Both ends of the two clamp cylinders on a harvester head need a pin of 30 mm nominal size, 600 a year in all. At the base it passes a 20 mm plate, the cylinder's 31 mm wide eye and a 15 mm ear, 68 mm overall. At the rod it passes a 68 mm wide fork with 20.5 mm cheeks, round a 25 mm wide steel bush. A 2 mm shim pack lies at the far end. The cylinder pushes with 55 kN. All turning must happen in the bush or the eye's bearing, never in the plate or fork. The joint is greased through an M10 x 1 nipple, where branches and stems strike. A mechanic must be able to drive the pin out in the forest, and the far end can be reached with pliers, at the rod only once the feed roller is off its six wheel nuts.

One pin serves both ends, since both grips are 68 mm. Bending decides the size: 55 kN, spread over the eye, on supports about 50 mm apart gives 0.48 kN m, or 184 MPa with the 9 mm grease bore taken off. Hardened and tempered 42CrMo4 carries that easily. It is turned, then induction hardened and ground where it rubs.

To stop it turning in the steelwork, the shank is ground to 30.04 mm from 2 to 14 mm under the head, a press fit in the first plate or cheek; the 2 mm above are the grinding wheel's run-out. The rest is 29.9 mm, so the pin is driven only over that short seat.

The head is 18 mm high with a cup 13 mm deep, and the nipple sits down inside it. From there the bore runs to mid-length, where a 3 mm cross hole feeds the joint. A circlip groove beyond the shims holds the far end, with 0.6 mm of play.

The model, in CadQuery:

```python
"""Arm cylinder pin."""

import cadquery as cq

PIN_PLAY = 0.1
CLIP_PLAY = 0.6
PIN_SEAT, PIN_TIGHT = 14, 0.04  # under its head a greased pin is r6 in the H7 of the first ear, so that it turns only in the bush
SHIM = 2  # a pack of 0 to 4, chosen at assembly, takes up the scatter of each size between welded plates
BIG_PIN = 60
CUP_H, CUP_D, CUP_DEEP = 18, 24, 13
GREASE_WAY, GREASE_HOLE = (10, 1, 9), 3  # thread, pitch and thread length
RAM_PIN = 30
RAM_GRIP = 68


def relief(r):
    """The run-out for the grinding wheel under a head."""
    return [(r - 0.3, 0), (r - 0.3, -2), (r, -2)]


d = RAM_PIN
grip = RAM_GRIP + SHIM

r, groove, t = (d - PIN_PLAY) / 2, 28.6, 1.5  # circlip DIN 471
a, b = -grip - CLIP_PLAY, -grip - CLIP_PLAY - 0.1 - t
head, h, seat = r + 6, CUP_H, (d + PIN_TIGHT) / 2
neck = [*relief(seat), (seat, -PIN_SEAT), (r, -PIN_SEAT - 1)]
part = (
    cq.Workplane("XZ")
    .polyline([(0, h), (head - 1, h), (head, h - 1), (head, 0), *neck, (r, a), (groove / 2, a), (groove / 2, b), (r, b), (r, b - 3), (r - 1, b - 4), (0, b - 4)])
    .close()
    .revolve(360, (0, 0, 0), (0, 1, 0))
)

# A way from a nipple on the axis at z = top to the pin's side at z = level.
top, level = h - CUP_DEEP, -grip / 2
thread_d, pitch, thread = GREASE_WAY
cup = cq.Workplane("XY", origin=(0, 0, h)).circle(CUP_D / 2).extrude(-CUP_DEEP)
tapped = cq.Workplane("XY", origin=(0, 0, top)).circle(thread_d / 2).extrude(-thread)
bore = cq.Workplane("XY", origin=(0, 0, top)).circle((thread_d - pitch) / 2).extrude(-(top - level + GREASE_HOLE))
outlet = cq.Workplane("XZ", origin=(0, 0, level)).circle(GREASE_HOLE / 2).extrude(-BIG_PIN)

result = part.cut(cup).cut(tapped).cut(bore).cut(outlet)
```
